Exhaust gas leaves a vacuum pump's oil tank at up to 2.06 L/s, laden with oil mist at up to 80 °C, and this housing holds the wire mesh that catches the mist and lets it drip back. It stands on the tank's flat roof over a 22 mm hole; from that hole's axis, a 1 mm gasket of 44 to 50 mm diameter lies in a groove 1 mm deep, two M4 threads are 19 mm to either side, and neighbouring fittings leave a 28 mm radius free. The mesh pad is 45 mm across and 33 mm high, and a 24 mm hose or a transport cap with a 29 mm skirt, 24.5 mm deep, pushes on at the top, which may stand 63 mm above the roof so that the cap can be lifted off; 3,000 a year.

The mesh works best in slow gas, so the body is as wide as its gasket allows: 50 mm outside, 46 mm inside. There the flow is 2,060,000 / 1,662 = 1.2 m/s, and only in the 19 mm outlet does it rise to 7 m/s.

Body and hose spigot are turned in one piece from free-cutting steel, which leaves no joint between them to seep oil, and then plated with chrome. The cavity is 33 mm deep, to suit the pad.

Two long M4 screws pass through the 3 mm lid and the mesh into the roof. At 19 mm from the axis, their 8 mm heads leave 15 mm of radius free, so the cap's 29 mm skirt goes between them.

The body takes 36 mm and the spigot 25 mm, just over the cap's depth. With the rim sunk 0.2 mm into the groove the top stands at 60.8 mm, against 63 mm allowed.

The part in CadQuery (millimetres):

```python
"""Mist can."""

from math import cos, radians, sin
import cadquery as cq

CLEAR = {3: 3.4, 4: 4.5, 5: 5.5, 6: 6.6}


def polar(r, *angles):
    return [(r * cos(radians(a)), r * sin(radians(a))) for a in angles]


CAN_D, CAN_H, CAN_SCREWS = 50, 36, polar(19, 90, 270)
CAN_WALL, CAN_LID, EXHAUST_D, EXHAUST_BORE, EXHAUST_H = 2, 3, 24, 19, 25
MIST_CAN = [(CAN_D / 2, 0), (CAN_D / 2, CAN_H - 1), (CAN_D / 2 - 1, CAN_H), (EXHAUST_D / 2, CAN_H),
            (EXHAUST_D / 2, CAN_H + EXHAUST_H - 1.5), (EXHAUST_D / 2 - 0.8, CAN_H + EXHAUST_H)]


def turned(outline, inside=0):
    points = [(inside / 2, outline[0][1]), *outline, (inside / 2, outline[-1][1])]
    return cq.Workplane("XZ").polyline(points).close().revolve(360, (0, 0, 0), (0, 1, 0))


cavity = cq.Workplane("XY").circle(CAN_D / 2 - CAN_WALL).extrude(CAN_H - CAN_LID)
screw_holes = (
    cq.Workplane("XY", origin=(0, 0, CAN_H))
    .pushPoints(CAN_SCREWS)
    .circle(CLEAR[4] / 2)
    .extrude(-CAN_LID)
)

can = turned(MIST_CAN, EXHAUST_BORE).cut(cavity).cut(screw_holes)

result = can
```
